Design the screw that holds a plastic waste tank to the steel front lip of a dispenser's deck. It passes right through the tank, below the liquid level, and stays in it when the tank is taken off. Distances run forward from the lip's face.

- Lip: an M3 nut, from 0.6 to 3 mm behind the face.
- Tank: rear wall 0 to 8 mm, front wall 25 to 32 mm, both with 4.8 mm bores.
- Both bores must stay tight, with O-rings 3 x 1 mm, while the screw is fastened and when it is backed out by 3.5 mm. At that point it must be free of the nut.
- A separate grip, 13.5 mm long with a 4.8 mm bore, sits against the rear wall's inner face and does the clamping. Its M3 set screw bears on this part at 14.75 mm.
- Torque by hand: 80 N mm.
- Liquids: water, ethanol.
- Two an instrument, 1000 a year.

Sealing in both positions decides where everything sits. The screw is turned in one piece from 316 stainless steel, as it lies in liquid waste, and passivated.

A 4.7 mm spindle runs in the 4.8 mm bores. Its O-ring grooves are centred at 3.2 and 26.7 mm. Backed out by 3.5 mm they stand at 6.7 and 30.2 mm, still within the walls. A groove diameter of 3.15 mm leaves 0.83 mm for a 1 mm cord, a squeeze of 17%.

The M3 end reaches 3 mm behind the lip's face, so the same 3.5 mm brings it out of the nut and 0.5 mm clear of the lip. The shoulder stops 1.6 mm short of the lip, which leaves the clamping to the grip.

A relief of 2.3 mm diameter ends the thread and is the weakest section. At most 80 / (0.2 x 3) = 133 N pulls there, or 32 MPa.

The grip's set screw seats in a groove 3.2 mm wide and 4 mm in diameter, so it cannot slide along the spindle.

The model, in build123d:

```python
"""Tank screw."""

from build123d import *

TANK_DEEP = 32
TANK_BACK = 8
TANK_FRONT = 7
TANK_BORE = 4.8
TANK_RELEASE = 3.5
SPACER_L = TANK_DEEP - TANK_FRONT - TANK_BACK - TANK_RELEASE
SPINDLE_D, SPINDLE_Z = TANK_BORE - 0.1, (-3, 1.6, TANK_DEEP + 1)  # tip, shoulder and front end, from the deck's lip
SEAL_GROOVES = [(3.15, z, 1.4) for z in (3.2, 26.7)]  # diameter, place and width, for O-rings 3 x 1
SET_GROOVE, RELIEF = (4, TANK_BACK + SPACER_L / 2, 3.2), (2.3, SPINDLE_Z[1] - 0.7, 1.4)
CUT = Mode.SUBTRACT


def rect(x, y, radius=0, mode=Mode.ADD):
    """A rectangle from x[0] to x[1] and from y[0] to y[1]."""
    with Locations((sum(x) / 2, sum(y) / 2)):
        size = abs(x[1] - x[0]), abs(y[1] - y[0])
        RectangleRounded(*size, radius, mode=mode) if radius else Rectangle(*size, mode=mode)


tip, shoulder, end = SPINDLE_Z
with BuildPart() as screw:
    with BuildSketch(Plane.XZ):
        rect((0, 1.5), (tip, shoulder))
        rect((0, SPINDLE_D / 2), (shoulder, end))
        for d, z, wide in (*SEAL_GROOVES, SET_GROOVE, RELIEF):
            rect((d / 2, SPINDLE_D), (z - wide / 2, z + wide / 2), mode=CUT)
    revolve(axis=Axis.Z)
    chamfer(screw.edges().group_by(Axis.Z)[0] + screw.edges().group_by(Axis.Z)[-1], 0.3)

result = screw.part
```
